Close the filling mouth of a drone's spray tank with something that a wet, gloved hand can open and shut many times a day.

The mouth's top face is the datum. The neck is HDPE with a 130 × 3 mm outside thread, 18 mm long, and a 121 mm bore. A rubber ring, 120 to 129.6 mm across and 2 mm thick, lies on the top face and should be squeezed to about 1.6 mm. The tank's roof is 25 mm below the datum.

Pumps draw up to 24 L/min, so air must enter at less than 0.5 kPa, while sloshing liquid must not get out. An umbrella valve is available, 18 mm across with a stem for a 4 mm hole in a 2.5 mm wall. It opens at 0.2 kPa. Pesticides, fertiliser, sun. 20,000 a year.

Polypropylene stands the chemicals and does not bind on an HDPE thread. Sun makes it brittle, so the grade must be UV-stabilised. The cap is injection-moulded with 2.5 mm walls, but the slope round its top is 3.4 mm thick and the collar for the thread 4.2 to 4.5 mm. The thread is cut afterwards, so the mould needs no unscrewing core.

For grip the cap is 150 mm across, with 36 ribs round its skirt. Four pockets, 8.5 mm deep, sink into the top and leave a raised cross that a gloved hand can turn.

The thread runs 9.5 mm up a collar inside the skirt and ends in a 4.5 mm relief for the cutting tool. The closed skirt stops about 12 mm above the tank's roof. Inside, a narrow ring 1.6 mm wide presses on the rubber. The shoulder above the relief lies 0.15 mm lower and squeezes the rubber's outer edge to 1.45 mm, over another 0.65 mm of the mouth's face. Together they still seal with less effort than a broad face would, as the mouth is 3.5 mm wide there.

Six 2.5 mm holes round the valve's stem let air in, 29 mm² in all. At 24 L/min the air moves at about 14 m/s and loses roughly 0.3 kPa. With the valve's 0.2 kPa that is right at the limit, so it must be tested. The valve lies under the holes: suction pulls it open, and slosh presses it shut.

The model, in CadQuery:

```python
"""Tank cap. Its zero height is the shoulder over the thread, 1.45 mm above the mouth's top face when the cap is shut."""

import math
import cadquery as cq

WALL = 2.5

FILLER_D = 130
CAP_D = 150
CAP_H = 18
CAP_THREAD = 14
CAP_PITCH = 3
CAP_RELIEF = 1.5 * CAP_PITCH
CAP_TOOTH = 0.54 * CAP_PITCH  # height of an inside thread
CAP_SEAT = 0.15
CAP_TOP, VENT_STEM, VENT_HOLE, VENT_HOLES = 12, 4, 2.5, 6  # 29 mm2 let 24 L/min of air in at 0.3 kPa


def pocket_outline(inset, z):
    """A rounded triangle at height z, with its sides moved inward by inset."""
    half = math.atan2(17, 54 - 13)
    tip, end = 13 + inset / math.sin(half), 54 - inset
    side = (end - tip) * math.tan(half)
    return (
        cq.Sketch()
        .polygon([(tip, 0), (end, -side), (end, side), (tip, 0)])
        .vertices("<X")
        .fillet(3 - inset)
        .reset()
        .vertices(">X")
        .fillet(5 - inset)
        .reset()
        .moved(cq.Location((0, 0, z)))
    )


def cap_body(wall=0.0):
    """Heights are from the shoulder over the thread. Four pockets leave a cross to turn it by."""
    r = CAP_D / 2 - wall
    bottom, shoulder, top = 4 - CAP_H - wall, 4 - wall, CAP_TOP - wall
    profile = (
        cq.Sketch()
        .polygon([(0, bottom), (r, bottom), (r - 0.6, shoulder), (r - 16, top), (0, top), (0, bottom)])
        .vertices(cq.selectors.NearestToPointSelector((r - 0.6, shoulder, 0)))
        .fillet(3.5 - wall)
        .reset()
        .vertices(cq.selectors.NearestToPointSelector((r - 16, top, 0)))
        .fillet(10)
        .reset()
    )
    body = cq.Workplane("XZ").placeSketch(profile).revolve(360, (0, 0, 0), (0, 1, 0))

    pocket = (
        cq.Workplane("XY")
        .placeSketch(pocket_outline(1.2 - wall, 3.5 - wall), pocket_outline(-wall, 13))
        .loft(ruled=True)
    )
    for angle in range(45, 360, 90):
        body = body.cut(pocket.rotate((0, 0, 0), (0, 0, 1), angle))
    return body


machined = True

r = FILLER_D / 2
cap = cap_body().cut(cap_body(WALL))

thread_ring = (
    cq.Workplane("XZ")
    .polyline([
        (r - CAP_TOOTH + 0.1, -CAP_THREAD),
        (r + 2.7, -CAP_THREAD),
        (r + 2.9, 5.5),
        (r - CAP_TOOTH - 0.1, 7.5),
    ])
    .close()
    .revolve(360, (0, 0, 0), (0, 1, 0))
)
cap = cap.union(thread_ring)

# presses the gasket on the neck
gasket_ring = (
    cq.Workplane("XZ")
    .polyline([(r - 4.6, CAP_SEAT), (r - 3, CAP_SEAT), (r - 2.9, 8), (r - 4.7, 8.3)])
    .close()
    .revolve(360, (0, 0, 0), (0, 1, 0))
)
cap = cap.union(gasket_ring)

if machined:
    # an inside thread, with a relief at its floor
    cap = cap.cut(cq.Workplane("XY").circle(r).extrude(-CAP_THREAD))
    cap = cap.cut(cq.Workplane("XY").circle(r + 0.1).extrude(-CAP_RELIEF))

# grip ribs
rib_h = CAP_H - 4
rib = cq.Solid.makeCone(1.6, 1.6 - rib_h * math.tan(math.radians(2.5)), rib_h)
ribs = (
    cq.Workplane("XY", origin=(0, 0, -rib_h))
    .polarArray(CAP_D / 2 - 0.6, 5, 360, 36)
    .eachpoint(lambda loc: rib.moved(loc), useLocalCoordinates=True)
)
cap = cap.union(ribs)

cap = cap.cut(cq.Workplane("XY").circle(VENT_STEM / 2).extrude(CAP_TOP))
cap = cap.cut(
    cq.Workplane("XY")
    .polarArray(5.5, 0, 360, VENT_HOLES)
    .circle(VENT_HOLE / 2)
    .extrude(CAP_TOP)
)

result = cap
```
